- Part of a rubber track's tensioner: it seats the spring that pushes a wheel's sliding block forward, and limits how far the block can be pushed back.
- Datum: floor of the block's pocket, which is 22 mm wide and 21 mm deep, open to the rear.
- Spring: 21 mm outside, 14.6 mm inside, 37 mm long as fitted, 450 N.
- An M8 adjusting screw comes from the rear on the same axis, with 12 mm of thread to enter; it must lock to this part.
- The block may move back 1.5 mm before it meets solid metal. In full reverse it then presses with 3.6 kN.
- A fixed bar stands 78 mm behind the datum.
- Wet, muddy; adjusted in service.
- 120 pieces a year.

One turned piece can seat the spring, guide it and act as the stop. A flange of 21 mm, 3 mm thick, matches the spring's outside. From it a 14 mm stem runs through the coils with 0.3 mm a side, which keeps the spring straight.

The stem's length sets the stop. It is 35.5 mm against a fitted spring of 37 mm, so the block meets it after 1.5 mm and the spring is never crushed solid.

The M8 thread enters from the flange and is 14 mm deep, 2 mm more than the screw needs. It reaches into the stem, where the ring round it is the weakest section: 3,600 N on 104 mm² is 35 MPa. Stainless 304 carries that easily and will not rust to the spring or screw in mud. The tip has a 1 mm chamfer to enter the pocket.

The thread alone does not lock the screw, which has 2 mm to spare and never bottoms: turned back in service, it could unscrew from the plunger. High-strength thread lock holds the two together. The screw is first run through its lock nut and the fixed bar, whose M8 hole neither its head nor this flange can pass. Then, before the spring goes on, it is set 12 mm deep in the thread lock, on degreased threads and with the activator that stainless needs, and left to cure. To part them again takes heat, about 250 °C, with the spring off.

CAD program (CadQuery, mm):

```python
"""Tension plunger. Locked on the tension screw, it seats the spring. It is set 1.5 short of the block, and takes the pull when the track drives backward.
z = 0 is the spring's seat on the flange, 37 behind the floor of the block's pocket; z points forward, to the block"""

import cadquery as cq

PITCH = {3: 0.5, 4: 0.7, 5: 0.8, 6: 1, 8: 1.25, 10: 1.5, 12: 1.75, 16: 2}
TAKE_UP_RANGE = (-1.5, 6)  # how far the block can move from its fitted place: back to this plunger, and forward
TENSION_SPRING = (21, 3.2, 7)
TENSION_SPRING_L = 37
PLUNGER_FLANGE = 3
PLUNGER_TAP = (8, 14)


def tap(body, face, size, depth):
    """A blind tapped hole in the middle of a face, drilled three pitches deeper."""
    body = body.faces(face).workplane().hole(size, depth)
    return body.faces(face).workplane().hole(round(size - PITCH[size] + 0.01, 1), depth + 3 * PITCH[size])


d, stem, tip = TENSION_SPRING[0], TENSION_SPRING[0] - 2 * TENSION_SPRING[1] - 0.6, TENSION_SPRING_L + TAKE_UP_RANGE[0]
part = (
    cq.Workplane("XY", origin=(0, 0, -PLUNGER_FLANGE))
    .circle(d / 2)
    .extrude(PLUNGER_FLANGE)
    .faces("<Z").edges().chamfer(0.5)
    .faces(">Z").edges().chamfer(0.3)
    .faces(">Z").workplane()
    .circle(stem / 2)
    .extrude(tip)
    .faces(">Z").edges().chamfer(1)
)
# The screw, already through its lock nut and bar, is set 12 deep in high-strength thread lock with activator, and cures before the spring goes on
part = tap(part, "<Z", *PLUNGER_TAP)

result = part
```
